- Coloured centre for the wheel of a toy robot; it hides the plain middle of the wheel and gives it the look of a rover's.
- The wheel is a black moulding, 62 mm across. Its outer face has a round pocket 43.5 mm wide and 10 mm deep, with a flat rim 1 mm wide round it. The tread's 22 grooves, 1.7 mm wide and 0.8 mm deep, cross that rim into the pocket.
- The axle ends below the pocket's floor, so nothing passes through.
- It may stand up to 3 mm proud of the wheel's face.
- It carries no driving load, but it mustn't work loose when the wheel is handled or knocked.
- 200,000 a year, two for each robot.

With no load to carry, this is a thin moulded dish in coloured ABS, cemented into the pocket. Its wall is near 1.6 mm, and 1.3 mm at the shoulder and in the lip, so the deep shape doesn't leave a thick middle that would sink.

A skirt 5.6 mm long enters the pocket with 0.05 mm free on each side at the lip. That centres the hub and gives the cement a long, thin joint. The lip is 47 mm across, so it covers the joint from in front, and it stands 1.3 mm proud. The tread's grooves run in under it, so the cement goes on the pocket's wall below them, where the skirt pushes it inward, away from the rim. The dish's back stays 0.6 mm off the pocket's floor, so the lip seats first.

Thirty-six radial ribs, 0.9 mm wide, give the face its spoked look. They point along the mould's opening and need no slides.

The part in build123d (millimetres):

```python
"""Hub, about the wheel's axis X. The wheel's outer face lies at x = 82, and the hub's face looks toward +X."""

import math
from build123d import *

WHEEL_X = (59.5, 82)
HUB_R = 23.5
HUB_SEAT_R = 21.75
HUB_RIBS = 36


def tan(degrees):
    return math.tan(math.radians(degrees))


def polar(radius, degrees, centre=(0, 0)):
    return (centre[0] + radius * math.cos(math.radians(degrees)), centre[1] + radius * math.sin(math.radians(degrees)))


def corners_of(corners):
    """For each corner (u, v, radius): its place, the directions to both neighbours and its radius."""
    spots = [Vector(c[0], c[1]) for c in corners]
    for k, c in enumerate(corners):
        yield spots[k], (spots[k - 1] - spots[k]).normalized(), (spots[(k + 1) % len(spots)] - spots[k]).normalized(), c[2] if len(c) > 2 else 0


def inset(corners, by):
    """The same outline, moved inward."""
    turn = math.copysign(1, sum(a[0] * b[1] - b[0] * a[1] for a, b in zip(corners, [*corners[1:], corners[0]])))
    moved = []
    for spot, back, on, radius in corners_of(corners):
        sine = on.cross(back).Z * turn
        to = spot + (back + on) * (by / sine)
        moved.append((to.X, to.Y, radius and max(radius - math.copysign(1, sine) * by, 0.2)))
    return moved


def outline(corners):
    """A face from corners (u, v) or (u, v, radius)."""
    runs = []
    for spot, back, on, radius in corners_of(corners):
        half = math.radians(back.get_angle(on)) / 2
        leg = radius / math.tan(half)
        runs.append((spot + back * leg, radius and spot + (back + on).normalized() * (radius / math.sin(half) - radius), spot + on * leg))
    edges = []
    for (start, middle, end), following in zip(runs, [*runs[1:], runs[0]]):
        if middle:
            edges.append(Edge.make_three_point_arc(start, middle, end))
        if (following[0] - end).length > 1e-6:
            edges.append(Edge.make_line(end, following[0]))
    return Face(Wire(edges))


def across(axis, at):
    """The sketch plane across an axis: (y, z) for X, (x, z) for Y, (x, y) for Z."""
    return {"X": Plane.YZ.offset(at), "Y": Plane.XZ.offset(-at), "Z": Plane.XY.offset(at)}[axis]


def prism(axis, corners, start, end, draft=0.0):
    """An outline extruded along an axis; with draft it narrows toward the end."""
    with BuildPart() as solid:
        first = across(axis, start) * outline(corners)
        if draft:
            loft([first, across(axis, end) * outline(inset(corners, abs(end - start) * tan(draft)))], ruled=True)
        else:
            extrude(first, abs(end - start), dir=across(axis, end).origin - across(axis, start).origin)
    return solid.part


def turned(axis, profile, centre=(0, 0), seam=45):
    """A profile (radius, place along the axis, corner radius) revolved about a line through centre."""
    origin = across(axis, 0).from_local_coords(centre)
    way = {"X": Vector(1, 0, 0), "Y": Vector(0, 1, 0), "Z": Vector(0, 0, 1)}[axis]
    out = across(axis, 0).from_local_coords(polar(1, seam))
    with BuildPart() as solid:
        revolve(Plane(origin, x_dir=out, z_dir=out.cross(way)) * outline(profile), Axis(origin, way))
    return solid.part


outer = WHEEL_X[1]
face = [(0, outer - 7.2), (8, outer - 7.8, 3), (19, outer + 1.3, 7), (HUB_R, outer + 1.3, 0.9), (HUB_R, outer)]
with BuildPart() as hub:
    add(turned("X", [*face, (HUB_SEAT_R - 0.05, outer), (HUB_SEAT_R - 0.12, outer - 5), (HUB_SEAT_R - 0.4, outer - 5.6), (HUB_SEAT_R - 1.3, outer - 5.6), (HUB_SEAT_R - 1.4, outer - 0.3), (19.4, outer - 0.4), (8.5, outer - 9.4), (0, outer - 8.8)], seam=180 / HUB_RIBS))
    rib = prism("Z", [(outer - 7.3, 9.2), (outer - 6, 9.4), (outer - 0.4, 16.2), (outer - 1.2, 16.6)], -0.45, 0.45)
    add([rib.rotate(Axis.X, k * 360 / HUB_RIBS) for k in range(HUB_RIBS)])

result = hub.part
```
